A tool shaft turns in two 608 bearings, stacked in the bore of a lifting seat. This part keeps them in the bore when the tool is pushed upward.

- Bearings: 22 mm outside; the stack stands 0.3 mm proud of the seat's top
- Seat: round boss of 35 mm with three M3 threads on a 14.3 mm radius, 120° apart
- A shaft nut, 15 mm across its corners, turns with the shaft right above the inner ring and must stay free
- Worst upward push: 360 N, if the drive presses the tool onto something solid
- The outer rings must not creep
- Made 150 times a year

Only the outer ring may be touched, and the nut must turn inside, so the part is a flat ring.

It is laser-cut from 2 mm DC01 and zinc plated; there is nothing to fold or mill. The outside is 35 mm, like the boss. The bore is 18.5 mm: it overlaps the bearing's edge by 1.75 mm all round, and leaves the same 1.75 mm free around the nut's corners.

Since the bearings stand 0.3 mm proud, the ring rests on them and not on the seat. Its three screws therefore clamp the outer rings, which stops them from creeping.

At 360 N each screw holds 120 N, 3.3 mm outside the bearing's edge. Tightening loads the ring more than that, so the screws are tightened to only 0.15 N m, with medium threadlocker. At about 0.15/(0.2 × 0.003) = 250 N each they clamp with 750 N, twice the push, which then adds little to the ring's load. The lip over the bearing is too narrow to hold the ring flat, so it bends as a whole: midway between two screws, its 8.25 mm wide section takes 1/√3 of a screw's moment, and the bending stress is 250 × 3.3/√3/(8.25 × 2²/6) = 87 MPa. DC01 may yield from 140 MPa. The 1 N m usual for M3 would bend the ring for good. Holes of 3.2 mm keep the ring central.

The part in build123d (millimetres):

```python
"""Seat retainer."""

import math
from types import SimpleNamespace as Sizes
from build123d import *

UP = (0, 0, 1)
CUT = Mode.SUBTRACT


def both(size, middle=0):
    return (middle - size, middle + size)


def ring(radius, angles, middle=(0, 0)):
    return [(middle[0] + radius * math.cos(math.radians(a)), middle[1] + radius * math.sin(math.radians(a))) for a in angles]


RETAINER_T = 2
RETAINERS = {"Spline": Sizes(seat=37, bore=33, d=53, screws=ring(22.5, (30, 150, 270)), flat=21.5),
             "Seat": Sizes(seat=22, bore=18.5, d=35, screws=ring(14.3, (90, 210, 330)), flat=18),
             "Screw": Sizes(seat=26, bore=21, d=41, screws=ring(17, (90, 210, 330)), flat=21)}
HOLES = []  # the hole table: every hole that has been drawn, for the drilling programs


def on_z(z, points):
    return [(a, b, z) for a, b in points]


def facing(points, way):
    """Places whose z points along way."""
    return [Plane(p, z_dir=way).location for p in points]


def block(x, y, z, mode=Mode.ADD):
    with Locations((min(x), min(y), min(z))):
        Box(max(x) - min(x), max(y) - min(y), max(z) - min(z), align=Align.MIN, mode=mode)


def rods(points, way, d, length, mode=Mode.ADD):
    with Locations(*facing(points, way)):
        Cylinder(d / 2, length, align=(Align.CENTER, Align.CENTER, Align.MIN), mode=mode)


def rod(d, z, mode=Mode.ADD):
    rods([(0, 0, min(z))], UP, d, max(z) - min(z), mode)


def drill(points, way, d, depth, kind="plain", **more):
    """Holes from points along way. Kinds: plain, reamed, bored, tapped, counterbored, countersunk."""
    rods(points, way, d, depth, CUT)
    HOLES.extend(Sizes(at=tuple(p), way=tuple(way), d=d, depth=depth, kind=kind, **more) for p in points)


name = "Seat"

r = RETAINERS[name]
with BuildPart() as plate:
    rod(r.d, (0, RETAINER_T))
    block(both(r.d), (r.flat, r.d), (0, RETAINER_T), CUT)
    drill([(0, 0, 0)], UP, r.bore, RETAINER_T)
    drill(on_z(0, r.screws), UP, 3.2, RETAINER_T)

result = plate.part
```
